This is the main pressure barrel of a small tethered inspection vehicle, 100 mm outside, with end faces 335 mm apart; 60 are needed a year. From the front face, a vertical tunnel of 70 mm crosses it at 166, two ports with 20 mm spigots under 24 mm heads seat 48.5 from the axis at 279 (on top) and 122 (36° to port), and 9 mm lead-throughs leave on both sides at 136. A side bracket on each flank, hollow from 145 to 199.5 and shut outside, must breathe into the barrel. All of these but the lead-throughs are joined to it for good. Each end takes a removable closure with a 94.5 mm spigot 18 long, two O-rings of 2 mm section, a 2 mm locking cord centred 4.8 from the face and a 2 mm key pin underneath. It works 50 m deep in sea water, and its weight counts.

The barrel must hold off 0.5 MPa, weigh little and weld to its neighbours, so I bore it from 100 x 3.5 tube in 6061. A 2 mm wall sees 0.5 x 50 / 2 = 12.5 MPa. Under outside pressure it would buckle long before it yields, but even an endless tube of this wall holds 2 x 69,000 / 0.91 x (2 / 100)³ = 1.2 MPa, 2.4 times the load. The wall grows to 2.7 at the seats, and to 3.5 in a 25 mm band beside the tunnel, whose 70.2 mm hole leaves only the ring's two sides there.

The seats are 94.6 mm and end 20 deep. Both ends keep the tube's 93 mm bore until the neighbours are welded on, and only then are the seats and mouths cut, as the heat would pull finished ones out of round. Each mouth is opened to 96.2 with a 20° cone behind it, so that the O-rings pass the cord's groove without being squeezed on an edge. The cord enters by a 20 x 2.5 slot underneath, next to a 2.2 mm notch for the key. Two notches at each end, 10 wide and 1.5 deep, take a screwdriver to pry the closure off.

The port heads sit on spot-faced flats, and two 4 mm holes a side vent the brackets' hollows.

The part in build123d (millimetres):

```python
"""Hull."""

from math import cos, radians, sin, tan
from build123d import *

HULL_R = 50
HULL_WALL = 2
HULL_L = 335
HULL_TUBE_WALL, BAND_L = 3.5, 25  # the tube is bored thin but for its seats and a band at the tunnel
POD_FRONT = 65
POD_L = 142
PYLON_Y = 163.5
PYLON_POCKET_YS = (-12, 29.5)
PYLON_VENT_D = 4
POD_WIRE_Y = POD_FRONT + POD_L / 2
PRY_DEPTH, PRY_W, PRY_ANGLE = 1.5, 10, 130  # notches for a screwdriver in each end of the barrel, at this angle from the top on both sides
LEAD_IN, ENTRY = 20, 0.4  # the angle of the cones that O-rings enter by, and the chamfer of each mouth
TUNNEL_Y = 166
TUNNEL_R = 35
TUNNEL_HALF = 56
TUNNEL_HOLE_D = 2 * TUNNEL_R + 0.2
PENETRATOR_D = 9
BOSS_R = 12
BOSS_SEAT = 48.5
BOSS_SPIGOT_R = 10
CONNECTOR_Y, SENSOR_Y, SENSOR_ANGLE = 279, 122, 36
SEAT_R = 47.3
SEAT_L = 20
MOUTH_R = 48.1
LEDGE_R = 38
CORD_R = 47.7
CORD_D = 2
CORD_Y = 4.8
CORD_SLOT_X, CORD_SLOT_L, CORD_SLOT_W = 14, 20, 2.5
KEY_Y = 1.5
KEY_NOTCH_W = 2.2


def backwards(points):
    arcs = [-p[2] if len(p) > 2 else 0 for p in points[1:]] + [0]
    return [(*p[:2], arc) if arc else p[:2] for p, arc in zip(points, arcs)][::-1]


def flipped(points, about=0):
    """The same contour at the other end of a piece."""
    return backwards([(p[0], about - p[1], *[-r for r in p[2:]]) for p in points])


def outline(points, plane=Plane.XY):
    with BuildSketch(plane) as sketch:
        with BuildLine():
            for a, b in zip(points, points[1:] + [points[0][:2]]):
                if len(b) > 2:
                    RadiusArc(a[:2], b[:2], -b[2])
                elif a[:2] != b:
                    Line(a[:2], b)
        make_face()
    return sketch.sketch


def section(outside, inside):
    return outline(outside + backwards(inside))


def ramp(rise):
    """The length of a lead-in cone."""
    return rise / tan(radians(LEAD_IN))


def entry(r):
    return [(r + ENTRY, 0), (r, ramp(ENTRY))]


def corded_mouth(r, cord, seat_r):
    """A chamfered mouth that the O-rings pass unsqueezed. The cord's groove runs out in the cone to the seat, so that they meet no edge."""
    start, end, floor = cord
    cone = start + 0.75 * (end - start)
    return entry(r) + [(r, start), (floor, start), (floor, cone), (seat_r, cone + ramp(floor - seat_r))]


def cord_groove(y, d, floor_side, r):
    """Half of the room for a locking cord that lies at radius r."""
    return (y - d / 2 - 0.1, y + d / 2 + 0.1, r + floor_side * (d / 2 + 0.05))


def bore(start, way, d, depth, point=False):
    """A hole's room, with the cone of a 140 degree drill if point."""
    tip = d / 2 * tan(radians(20)) if point else 0
    side = Vector(way).cross(Vector(0.3, 0.5, 0.8))
    face = outline([(0, 0), (d / 2, 0), (d / 2, depth), (0, depth + tip)], Plane(origin=start, x_dir=side, z_dir=side.cross(Vector(way))))
    return Solid.revolve(face.face(), 360, Axis(start, way))


def radial(angle):
    """The direction in the x-z plane at that angle from the top toward port."""
    return Vector(sin(radians(angle)), 0, cos(radians(angle)))


AFT = Vector(0, 1, 0)
SIDES = (1, -1)
BAY_R, BAND_R, BAND_Y = HULL_R - HULL_WALL, HULL_R - HULL_TUBE_WALL, (HULL_L - BAND_L) / 2
HULL_MOUTH = corded_mouth(MOUTH_R, cord_groove(CORD_Y, CORD_D, 1, CORD_R), SEAT_R)
HULL_SEAT = HULL_MOUTH + [(SEAT_R, SEAT_L), (BAY_R, SEAT_L), (BAY_R, BAND_Y), (BAND_R, BAND_Y)]
HULL_OUTSIDE = [(HULL_R - 0.5, 0), (HULL_R, 0.5), (HULL_R, HULL_L - 0.5), (HULL_R - 0.5, HULL_L)]
CORD_SLOTS = [(-CORD_SLOT_X, CORD_Y), (CORD_SLOT_X, HULL_L - CORD_Y)]
HULL_PORTS = [(CONNECTOR_Y, 0), (SENSOR_Y, SENSOR_ANGLE)]
HULL_PYLON_HOLES = [(y, side * 90, d) for side in SIDES for y, d in [(POD_WIRE_Y, PENETRATOR_D + 1)] + [(PYLON_Y + end, PYLON_VENT_D) for end in PYLON_POCKET_YS]]
KEY_NOTCH_DEPTH = KEY_Y + KEY_NOTCH_W / 2 + 0.2

with BuildPart() as hull:
    revolve(section(HULL_OUTSIDE, HULL_SEAT + flipped(HULL_SEAT, HULL_L)), Axis.Y)
    with Locations((0, TUNNEL_Y, 0)):
        Cylinder(TUNNEL_HOLE_D / 2, 2 * TUNNEL_HALF, mode=Mode.SUBTRACT)
    for y, angle in HULL_PORTS:
        add(bore(AFT * y + radial(angle) * BOSS_SEAT, radial(angle), 2 * BOSS_R + 0.4, 5), mode=Mode.SUBTRACT)
        add(bore(AFT * y, radial(angle), 2 * BOSS_SPIGOT_R + 0.2, HULL_R), mode=Mode.SUBTRACT)
    for y, angle, d in HULL_PYLON_HOLES:
        add(bore(AFT * y, radial(angle), d, HULL_R + 1), mode=Mode.SUBTRACT)
    with BuildSketch(Plane.XY.offset(-LEDGE_R)):  # key notches and cord slots
        with Locations((0, 0), (0, HULL_L)):
            SlotOverall(2 * KEY_NOTCH_DEPTH, KEY_NOTCH_W, rotation=90)
        with Locations(CORD_SLOTS):
            SlotOverall(CORD_SLOT_L, CORD_SLOT_W)
    extrude(amount=-HULL_R, mode=Mode.SUBTRACT)
    with Locations([Pos(0, y, 0) * Rot(0, side * PRY_ANGLE, 0) * Pos(0, 0, HULL_R) for y in (0, HULL_L) for side in SIDES]):
        Box(PRY_W, 2 * PRY_DEPTH, PRY_W, mode=Mode.SUBTRACT)

result = hull.part
```
